- Two brake release levers stick out of the rear wall of a mower. If brush moves one, the brake lets go. This part keeps brush off them, and a hand must still reach them from above or below.
- Datum: the wall's outer face, on the machine's middle, at the levers' height.
- Levers: 92 mm left and right of the middle, with 20 mm ball knobs that reach 39.5 mm out. They move sideways; keep 125 mm each way from the middle free.
- The wall has an M6 thread 148 mm to each side, at the same height.
- The fenders end 77 mm behind the wall; stay inside that.
- Load: 200 N from a branch, in the middle.
- It comes off for work on the brakes. 40 a year.

A bar across both knobs is enough, as long as it stays open above and below for the hand. I make it from one strip of S235, 40 × 2.5 mm, laser-cut and bent four times into a bridge with two feet.

Inside, the bridge is 260 mm wide and 47.5 mm deep. That leaves 8 mm behind the knobs and keeps the levers' side room free. Its back is 50 mm from the wall, well inside the fenders' ends, so a flat obstacle meets those first. The strip's height covers each knob with 10 mm to spare above and below.

The legs hold the bar's ends, so 200 N in the middle bends it with about 200 × 260 / 7 = 7.4 N m. The section has 41.7 mm³: 178 MPa, under the steel's 235.

Each foot is 30 mm long with a 6.6 mm hole, where a hexagon key reaches from behind.

The part in build123d (millimetres):

```python
"""Lever guard. Keeps brush off the knobs of the brakes' releases.
Drawn in its place on the machine: the brief's datum is at (0, 532.5, 178), +y points to the rear and +z up."""

from math import radians, tan
from build123d import *

SIDES = (1, -1)  # left, right
CLEAR = {3: 3.4, 4: 4.5, 5: 5.5, 6: 6.6, 8: 9, 10: 11, 12: 13.5}  # clearance holes, ISO 273
RUN_TOP = 270
SPROCKET_ROOT = 92
SPROCKET_Z = RUN_TOP - SPROCKET_ROOT
RAIL_YS = (-428, 530)
PAN_T = 2.5
LEVER_GUARD_X, LEVER_GUARD_Y, LEVER_GUARD_H, LEVER_GUARD_FOOT = 130, 580, 40, 30
LEVER_GUARD_SCREWS = [(side * (LEVER_GUARD_X + 18), SPROCKET_Z) for side in SIDES]


def other(point):
    return (-point[0], *point[1:])


def folded(panels, t, r):
    """A bent sheet of thickness t and inside radius r. The panels are the flats of one face, drawn to their sharp corners; the metal
    lies on the side from which the first runs anticlockwise, and each of the others begins with the edge by which it hangs on an earlier one."""
    loops = [[Vector(p) for p in panel] for panel in panels]
    edges = lambda loop: zip(loop, loop[1:] + loop[:1])
    normal = lambda loop: sum((a.cross(b) for a, b in edges(loop)), Vector()).normalized()
    on_line = lambda p, a, way: (p - a).cross(way).length < 1e-4
    flats, bends = [Face(Wire.make_polygon(loop)) for loop in loops], []
    for k in range(1, len(loops)):
        p, q = loops[k][:2]
        j, way = next((j, (b - a).normalized()) for j in range(k) for a, b in edges(loops[j]) if on_line(a, p, (q - p).normalized()) and on_line(b, p, (q - p).normalized()))
        if (q - p).dot(way) > 0:
            loops[k].reverse()
        n0, n1 = normal(loops[j]), normal(loops[k])
        angle, convex = n0.get_angle(n1), n0.cross(n1).dot(way) > 0
        setback = (r if convex else r + t) * tan(radians(angle / 2))
        inward = {j: n0.cross(way), k: way.cross(n1)}
        for i, into in inward.items():
            strip = [p + way * along + into * deep for along, deep in ((-2000, -0.1), (2000, -0.1), (2000, setback), (-2000, setback))]
            flats[i] = flats[i].cut(Face(Wire.make_polygon(strip))).faces()[0]
        bends.append((p, way, n0, n1, angle, convex, {i: p + into * setback for i, into in inward.items()}))
    solids = [Solid.extrude(flat, normal(loop) * t) for flat, loop in zip(flats, loops)]
    for p, way, n0, n1, angle, convex, tangents in bends:
        spans = [[(Vector(v) - p).dot(way) for v in flats[i].vertices() if on_line(Vector(v), at, way)] for i, at in tangents.items()]
        start = next(iter(tangents.values()))
        a, b = start + way * max(map(min, spans)), start + way * min(map(max, spans))
        solids.append(Solid.revolve(Face(Wire.make_polygon([a, b, b + n0 * t, a + n0 * t])), angle, Axis(start + n0 * (-r if convex else r + t), n0.cross(n1))))
    return solids[0].fuse(*solids[1:], tol=1e-5).clean()


def folded_plan(points, z0, z1, t, r):
    """A sheet that is bent about z only, from its plan (x, y); the metal lies to the right of the plan's way."""
    return folded([[(*a, z1), (*a, z0), (*b, z0), (*b, z1)] for a, b in zip(points, points[1:])], t, r)


wall = RAIL_YS[1] + PAN_T
half = [(LEVER_GUARD_X + LEVER_GUARD_FOOT, wall), (LEVER_GUARD_X, wall), (LEVER_GUARD_X, LEVER_GUARD_Y)]
with BuildPart() as guard:
    add(folded_plan([*half, *map(other, half[::-1])], SPROCKET_Z - LEVER_GUARD_H / 2, SPROCKET_Z + LEVER_GUARD_H / 2, PAN_T, PAN_T))
    with BuildSketch(Plane.XZ.offset(-wall)):
        with Locations(*LEVER_GUARD_SCREWS):
            Circle(CLEAR[6] / 2)
    extrude(amount=-PAN_T, mode=Mode.SUBTRACT)

result = guard.part
```
